Two range sensors at the front of a cleaning robot watch the floor for stair edges. Each needs a holder that sets its aim.

- Sensor: 24 mm wide, 12 mm high, 10 mm deep, 4 g, with an adhesive back. It looks forward, 25° below level.
- Mounting: a steel plate, its top 130 mm above the floor, with two M4 threads side by side, 14 mm apart.
- From the midpoint of those threads, the centre of the sensor's back lies 27 mm ahead and 26 mm up.
- A cover's inner face stands 42 mm ahead of the threads. The cover passes infrared light, and the sensor looks through it.
- The aim should hold within about a degree under driving vibration.
- Dry space, with some damp air.
- 600 a year.

Aim is what matters: from a lens about 150 mm up, one degree moves the spot on the floor by some 15 mm. A single bend sets the angle, so one laser-cut strip of 2 mm mild steel does the job, zinc-plated against damp.

The foot lies flat on the plate, with two 4.5 mm holes 14 mm apart. The leaf leans 25° forward from upright, which points a sensor stuck on its face 25° below level. It is 28 mm wide and leaves 2 mm beside the sensor on each side. It ends level with the sensor's top edge, so nothing reaches further toward the cover.

The holes lie about 14 mm behind the bend, where a key reaches the screws and the bend does not distort them. With a 4 g load, 2 mm is ample for strength; it is there to keep the angle when the bracket is handled.

The part in CadQuery (millimetres):

```python
"""Sensor bracket. Leans a range sensor forward: it looks through the cover at the floor ahead, below the plane that the robot's laser scanner sweeps.

The robot faces -y, and z = 0 is the floor. The midpoint of the plate's two threads lies at (0, -234.7, 130)."""

import math
import cadquery as cq

SIDES = (1, -1)  # left, right
CLEAR = {3: 3.4, 4: 4.5, 5: 5.5, 6: 6.6}  # ISO 273 medium
BASE_Z = 125
BASE_T = 5
BASE_TOP = BASE_Z + BASE_T
RANGER = (24, 12, 10)
RANGER_Y = -249
RANGER_UP = 28
RANGER_DIP = 25
BRACKET_T, BRACKET_W, BRACKET_FOOT = 2, 28, 22


def polar(r, angle, x=0, y=0):
    return x + r * math.cos(math.radians(angle)), y + r * math.sin(math.radians(angle))


def pair(centre, pitch):
    return [(centre[0] + a * pitch / 2, centre[1]) for a in SIDES]


BRACKET_HOLES = pair((0, RANGER_Y + BRACKET_FOOT * 0.65), BRACKET_W / 2)

low = BASE_TOP + BRACKET_T / 2
top = polar(RANGER_UP + RANGER[1] / 2, 90 + RANGER_DIP, RANGER_Y, low)
mitre = BRACKET_T / 2 / math.tan(math.radians((90 + RANGER_DIP) / 2))
inner = (RANGER_Y + mitre, BASE_TOP + BRACKET_T)
outer = (RANGER_Y - mitre, BASE_TOP)

bracket = (
    cq.Workplane("YZ")
    .polyline([
        (RANGER_Y + BRACKET_FOOT, BASE_TOP),
        outer,
        polar(BRACKET_T / 2, RANGER_DIP + 180, *top),
        polar(BRACKET_T / 2, RANGER_DIP, *top),
        inner,
        (RANGER_Y + BRACKET_FOOT, BASE_TOP + BRACKET_T),
    ])
    .close()
    .extrude(BRACKET_W / 2, both=True)
    .edges(cq.selectors.NearestToPointSelector((0, *inner)))
    .fillet(BRACKET_T)
    .edges(cq.selectors.NearestToPointSelector((0, *outer)))
    .fillet(2 * BRACKET_T)
    .copyWorkplane(cq.Workplane("XY", origin=(0, 0, BASE_TOP + BRACKET_T)))
    .pushPoints(BRACKET_HOLES)
    .hole(CLEAR[4])
)

result = bracket
```
